A coolant pump hangs through a 140 mm hole in a tank lid; this part holds its pump chamber 220 mm below the housing and carries coolant at up to 1.25 bar between them. From the upper joint face, with angles about the shaft, the housing offers a 137 mm recess 2 mm deep, M6 threads at 57.5 mm radius (45, 135, 225, 310°) and a 22 mm duct with a face O-ring at 48 mm radius, 270°; the chamber, 220 mm down, has a 132 mm register 1.5 mm deep, a duct in the same place and M5 screws from below at 61 mm radius (6, 120, 240°), reaching 7 mm past the joint. A 17 mm shaft turns on the axis with liquid flowing in round it, impeller vanes run 0.5 mm under the lower face, the chamber takes a side load of 85 N 12 mm below that face, and 3,000 are made a year.

The part has to be a stand, a pipe and an open inlet at once. Two discs, a riser and a flat strut do this in one sand casting of grey iron, with no separate pipe to seal.

The riser has a cored 22 mm bore and a 6 mm wall. The strut stands opposite, 86 mm away, so a side load along the line between them, 20 N m at the housing, becomes a pair of forces of only about 230 N. The open sides let a spanner reach the M6 bolts, which bear on level cast seats.

It is cast lying down with the parting through strut and riser. The discs therefore thin from 8 and 7.5 mm at the middle to about 6 at the sides, which still gives the M5 threads 5.9 mm. Both end faces are turned, since one seals the O-ring and the other is a wall for the vanes. The 33 mm centre holes leave 8 mm round the shaft.

The part in build123d (millimetres):

```python
"""Column."""

import math
from build123d import *

STOCK, DRAFT = 2.5, 1.5  # sand castings: machining stock, and draft in degrees
SLOPE = math.tan(math.radians(DRAFT))
PLAY = 0.05  # comes off the diameter of each spigot
EDGE = 0.4  # the break on cut edges that a hand meets
CLEAR = {4: 4.5, 5: 5.5, 6: 6.6}
COLUMN_L, TOP_DISC, TOP_DISC_T, FOOT_DISC, FOOT_DISC_T = 220, 137, 8, 132, 7.5  # the top disc enters any opening that passes the volute
INLET_D = 33
RISER_Y, RISER_D, RISER_BORE = -48, 34, 22
RISER_GAP = 8  # degrees each side of the riser, where the cutter can't reach the foot's edge
STRUT_Y, STRUT_W, STRUT_FOOT, STRUT_T, STRUT_FLARE = 38, 30, 56, 12, 24
STRUT_BLEND = (-1, 3), (1.5, 0.4), (6, -1.2)  # height above the disc, and what the strut gains a side
BOLTS = 57.5, (45, 135, 225, 310)  # the last is out of step, so the column fits one way only
BOLT_GRIP = 6.9
BOLT_SEAT_D = 13
VOLUTE_SCREWS = (61, (6, 120, 240))
UP, DOWN = (Align.CENTER, Align.CENTER, Align.MIN), (Align.CENTER, Align.CENTER, Align.MAX)


def outline(*corners, plane=Plane.XZ):
    """A closed profile through corners (u, v) or (u, v, radius); by default a half section (r, z)."""
    with BuildSketch(plane) as profile:
        with BuildLine():
            Polyline(*[c[:2] for c in corners], close=True)
        make_face()
        for u, v, radius in (c for c in corners if len(c) == 3):
            fillet(profile.vertices().sort_by_distance((u, v, 0))[0], radius)
    return profile.sketch


def polar(radius, angle):
    return radius * math.cos(math.radians(angle)), radius * math.sin(math.radians(angle))


def spots(radius, angles):
    return [polar(radius, angle) for angle in angles]


def column_casting():
    top, foot = -TOP_DISC_T, FOOT_DISC_T - COLUMN_L
    with BuildPart() as strut:
        with BuildSketch(Plane.XZ):
            with BuildLine():
                RadiusArc((STRUT_FOOT / 2, foot - 1), (STRUT_W / 2, foot + STRUT_FLARE), 32)
                Line((STRUT_W / 2, foot + STRUT_FLARE), (STRUT_W / 2, top - STRUT_FLARE))
                RadiusArc((STRUT_W / 2, top - STRUT_FLARE), (STRUT_FOOT / 2, top + 1), 32)
                mirror(about=Plane.YZ)
                for z in (foot - 1, top + 1):
                    Line((-STRUT_FOOT / 2, z), (STRUT_FOOT / 2, z))
            make_face()
        extrude(amount=STRUT_T, both=True)
        lens = outline((30, -1.8), (30, 1.8), (0, STRUT_T / 2, 60), (-30, 1.8), (-30, -1.8), (0, -STRUT_T / 2, 60), plane=Plane.XY)
        extrude(lens, COLUMN_L, both=True, mode=Mode.INTERSECT)
    with BuildPart() as casting:
        for d, high, low in ((TOP_DISC, 0, top), (FOOT_DISC, foot, -COLUMN_L)):
            r = d / 2 + 2
            fall = r * SLOPE  # the discs thin away from the parting through strut and riser
            high, low = (STOCK + fall, low) if high == 0 else (high, low - STOCK - fall)
            with BuildPart():
                extrude(outline((0, high), (-r - 1, high - fall), (-r - 1, low + fall), (0, low), (r + 1, low + fall), (r + 1, high - fall)), r + 1, both=True)
                Cylinder(r, 3 * COLUMN_L, mode=Mode.INTERSECT)
        with Locations(spots(*BOLTS)), Locations((0, 0, -BOLT_GRIP)):  # level seats for the bolts' heads
            Cylinder(BOLT_SEAT_D / 2, 1, align=UP)
            Cylinder(BOLT_SEAT_D / 2, 1, align=DOWN, mode=Mode.SUBTRACT)
        with Locations((0, STRUT_Y)):
            add(strut.part)
        for z, way in ((top, -1), (foot, 1)):  # the strut's broad faces blend into the discs
            for rise, swell in STRUT_BLEND:
                with BuildSketch(Plane.XY.offset(z + way * rise)), Locations((0, STRUT_Y)):
                    Ellipse(STRUT_FOOT / 2 - 1.7 * rise, STRUT_T / 2 + swell)
            loft()
        r = RISER_D / 2
        riser = outline((0, top + 1), (r + 2.9, top + 1), (r, top + 1, 2.8), (r, foot - 1, 2.8), (r + 2.9, foot - 1), (0, foot - 1), plane=Plane.XZ.offset(-RISER_Y))
        revolve(riser, Axis((0, RISER_Y, 0), (0, 0, 1)))
    return casting.part


def disc_breaks(d, z, way, gap=0):
    """What comes off a disc's rim and centre hole along its drafted face at z; the disc lies above (way 1) or below (-1)."""
    section = Plane.XZ.rotated((0, 0, gap - 90))
    with BuildPart() as rings:
        for r, out in (((d - PLAY) / 2, 1), (INLET_D / 2, -1)):
            wedge = [(-2 * EDGE, -EDGE), (EDGE, -EDGE), (EDGE, 2 * EDGE)]
            revolve(outline(*[(r + out * u, way * v) for u, v in wedge], plane=section), Axis.Z, 360 - 2 * gap)
    with BuildPart() as breaks:
        with Locations((0, 0, z)):
            add(rings.part, rotation=(0, -way * DRAFT, 0))
        split(bisect_by=Plane.YZ)
        mirror(about=Plane.YZ)
    return breaks.part


with BuildPart() as column:
    add(column_casting())
    for d, face, way in ((TOP_DISC, 0, 1), (FOOT_DISC, -COLUMN_L, -1)):
        r = (d - PLAY) / 2
        turned = [(0, 0), (r - 0.5, 0), (r, -0.5), (r, -10), (80, -10), (80, 10), (0, 10)]
        revolve(outline(*[(u, face + way * v) for u, v in turned]), Axis.Z, mode=Mode.SUBTRACT)
    Hole(INLET_D / 2)
    chamfer(column.edges(Select.LAST).filter_by(GeomType.CIRCLE), EDGE)
    add(disc_breaks(TOP_DISC, -TOP_DISC_T, 1), mode=Mode.SUBTRACT)
    add(disc_breaks(FOOT_DISC, FOOT_DISC_T - COLUMN_L, -1, RISER_GAP), mode=Mode.SUBTRACT)
    with Locations((0, RISER_Y)):
        Hole(RISER_BORE / 2)  # cored
    with Locations(spots(*BOLTS)):
        Hole(CLEAR[6] / 2, TOP_DISC_T)
    with Locations((0, 0, -COLUMN_L)), Locations(spots(*VOLUTE_SCREWS)):
        Hole(2.5, FOOT_DISC_T)  # M5

result = column.part
```
